Each of a sampler's four syringe pumps needs a lid that hides its top and the front of its crossbar from splashes and fingers, 240 a year. Take the datum at the middle of the pump in the plane of its guide rods, level with the top plate (y to the rear, z up): the crossbar is up to 159 mm wide, from y −8 to 16, with its top at z −3 and its underside at z −23; the top plate has M3 threads at (±23.5, 33) and (±18.5, 143), and the column's side covers end at x ±33 and y 159. Below the crossbar a row of screw heads rises with the plungers to z −46.5 and reaches forward to y −13, and the next pump stands 174 mm away.

Seen from above, the pump is a wide crossbar on a narrow column, so the cap is a T with its front edge bent down. It is 2.5 mm 5052, laser-cut with one bend and powder-coated white; the sheet is thick enough for countersunk M3 heads to lie flush.

The head of the T is 159 mm wide, which covers the crossbar and leaves 15 mm to the next pump. The stem matches the side covers at 66 mm wide.

The skirt's inner face stands 2 mm in front of the crossbar. Its length is set by the plunger screws, whose heads come up directly beneath it. At 42 mm overall it ends at z −39.5, 7 mm above the highest head, and still hides the crossbar. That gap is a hazard: a finger needs 25 mm (ISO 13854), and one laid under the skirt's edge would be crushed by the rising heads. A skirt that ended level with the crossbar's underside would still leave only 23.5 mm, and a shorter one would bare the crossbar, so the skirt has two M3 clinch nuts, at x ±60 and z −30, for a clear 3 mm polycarbonate screen. They are pressed into 4.2 mm holes from behind, where they sit below the crossbar. The screen is 140 mm wide, stands on 3 mm spacers, 2.5 mm in front of the heads, and reaches down to z −120, past their lowest point at z −117.5. Behind each end, from z −41 down, it needs a cemented strip 3 mm wide and 7 mm deep, or a finger could come in from the side; the strips end at y −8.5, 2 mm in front of the legs of the yoke that lifts the plungers. The screen is a piece of its own, asked of the pump's designer, with its top edge at z −20; two M3 × 10 screws hold it, and the pump must not run without it. The corners of the skirt and wings have 16 mm radii. Two 5 mm holes go through the wings.

The model, in CadQuery, with the holes for the clinch nuts:

```python
"""Top cap. The origin lies 210 mm below the brief's datum, so the top plate's upper face is at z 210; x and y are the same."""

import cadquery as cq

METRIC = {2: (0.4, 2.2, 4.3, 4.4), 3: (0.5, 3.4, 6, 6.72), 4: (0.7, 4.5, 8, 8.96), 5: (0.8, 5.5, 10, 11.2)}
COLUMN_HALF = 31
COLUMN_TOP = 210
COLUMN_BACK = 159
SIDE_T = 2
WHITE_T, CAP_HALF, CAP_FRONT, CAP_WING, CAP_SKIRT, CAP_R = 2.5, 79.5, -12.5, 46, 42, 16
CAP_SCREWS = [(s * x, y) for x, y in ((23.5, 33), (18.5, 143)) for s in (-1, 1)]
CAP_HOLES = [(-61, 28), (61, 28)]
CLINCH_HOLE = {3: 4.2, 4: 5.4}
SCREEN_NUTS = [(x, COLUMN_TOP - 30) for x in (-60, 60)]  # M3, pressed in from behind; they carry the finger screen


def mirrored(corners):
    return [(-x, y) for x, y in corners[::-1]]


top, stem, bend = COLUMN_TOP + WHITE_T, COLUMN_HALF + SIDE_T, 2 * WHITE_T
half = [(CAP_HALF, CAP_FRONT + bend), (CAP_HALF, CAP_WING), (stem, CAP_WING), (stem, COLUMN_BACK)]

skirt = (
    cq.Workplane("YZ")
    .moveTo(CAP_FRONT + 2 * bend, top)
    .lineTo(CAP_FRONT + bend, top)
    .tangentArcPoint((CAP_FRONT, top - bend), relative=False)
    .lineTo(CAP_FRONT, top - CAP_SKIRT)
    .lineTo(CAP_FRONT + WHITE_T, top - CAP_SKIRT)
    .lineTo(CAP_FRONT + WHITE_T, top - bend)
    .tangentArcPoint((CAP_FRONT + bend, COLUMN_TOP), relative=False)
    .lineTo(CAP_FRONT + 2 * bend, COLUMN_TOP)
    .close()
    .extrude(CAP_HALF, both=True)
    .edges("|Y").edges("<Z").fillet(CAP_R)
)

plate = (
    cq.Workplane("XY", origin=(0, 0, COLUMN_TOP))
    .polyline(half + mirrored(half))
    .close()
    .extrude(WHITE_T)
    .edges("|Z").edges(">>Y[1]").fillet(CAP_R)
    .edges("|Z").edges(">Y").fillet(2)
)

_, clear, _, head = METRIC[3]
cap = (
    skirt.union(plate)
    .faces(">Z").workplane(origin=(0, 0, top))
    .pushPoints(CAP_SCREWS).cskHole(clear, head, 90)
    .faces(">Z").workplane(origin=(0, 0, top))
    .pushPoints(CAP_HOLES).hole(5, WHITE_T)
    .faces("<Y").workplane(origin=(0, CAP_FRONT, 0))
    .pushPoints(SCREEN_NUTS).hole(CLINCH_HOLE[3], WHITE_T)
)

result = cap
```
